The outer ring of a helicopter's swashplate must tilt and slide but not turn, so this pin reaches out from it and carries a loose 8 mm brass ball, bored 4 mm, that runs in a fixed guide with a 5 mm slot. The pin also fastens a hollow ball-link ball, 10 mm long with a 3 mm bore and ends 4.4 mm across, against the ring, which has an M3 thread 7 mm deep. Measured outward from the hollow ball's end face, the brass ball's centre moves between 9 and 17 mm and may be pushed sideways with 20 N. A servo's rod, whose socket sits on the hollow ball, pushes and pulls that ball up and down with up to 180 N, 6 mm from the ring; the aircraft flies outdoors, and 40 pins a year are wanted.

One pin can do both jobs if it has a shoulder. A 3 mm shank, 16 mm long, passes the hollow ball and puts 6 mm of thread into the ring. The 4 mm part begins at the ball's end face and clamps it.

That outer part is 22 mm long. At the end of its travel the brass ball reaches 21 mm, so it stays on the pin. The push bends the joint most at the ring, with 20 N x 27 mm = 0.54 N m. The servo's rod adds 180 N x 6 mm = 1.08 N m at right angles to the push, 1.2 N m together. The thread alone would not bear that, so the pin must be tightened to about 1600 N; the hollow ball then stays pressed on the ring up to 1600 N x 0.8 mm = 1.28 N m. With 800 N, enough for the push alone, the joint would open at 0.64 N m. The pin must pass through the ball and the slot, so it cannot have a head. A 2 mm cross hole near the tip takes a hardened tommy bar for tightening.

The 1600 N make 320 MPa in the M3 thread, and stainless 303 yields at about 240 MPa. The pin is therefore of stainless 17-4PH, aged to a yield point of 1000 MPa. It turns more slowly than 303, which matters little for 40 pins a year, and it does not rust under the sliding ball either. Tightening takes about 0.2 x 1600 N x 3 mm = 1 N m, half of it from each arm of the bar. That is 640 MPa in a 2 mm bar; a 1.5 mm bar would see 1500 MPa, too near what hardened steel bears.

CAD program (CadQuery, mm):

```python
"""Guide pin, of stainless 17-4PH aged to a yield point of 1000 MPa."""

import cadquery as cq

LEAD_IN = 0.4
STAND_OFF = 6
BALL_TOP = 4
GUIDE_PIN_D = 4
GUIDE_PIN_L = 22

GUIDE_PIN_SHANK = STAND_OFF + BALL_TOP + 6

r = GUIDE_PIN_D / 2
pin = (
    cq.Workplane("XZ")
    .polyline([
        (0, -GUIDE_PIN_SHANK),
        (1.1, -GUIDE_PIN_SHANK),
        (1.5, 0.4 - GUIDE_PIN_SHANK),
        (1.5, 0),
        (r, 0),
        (r, GUIDE_PIN_L - LEAD_IN),
        (r - LEAD_IN, GUIDE_PIN_L),
        (0, GUIDE_PIN_L),
    ])
    .close()
    .revolve(360, (0, 0, 0), (0, 1, 0))
)

# for a hardened tommy bar; the pin is tightened with 1 N m
tommy_hole = (
    cq.Workplane("YZ", origin=(0, 0, GUIDE_PIN_L - 2))
    .circle(2 / 2)
    .extrude(GUIDE_PIN_D, both=True)
)

result = pin.cut(tommy_hole)
```
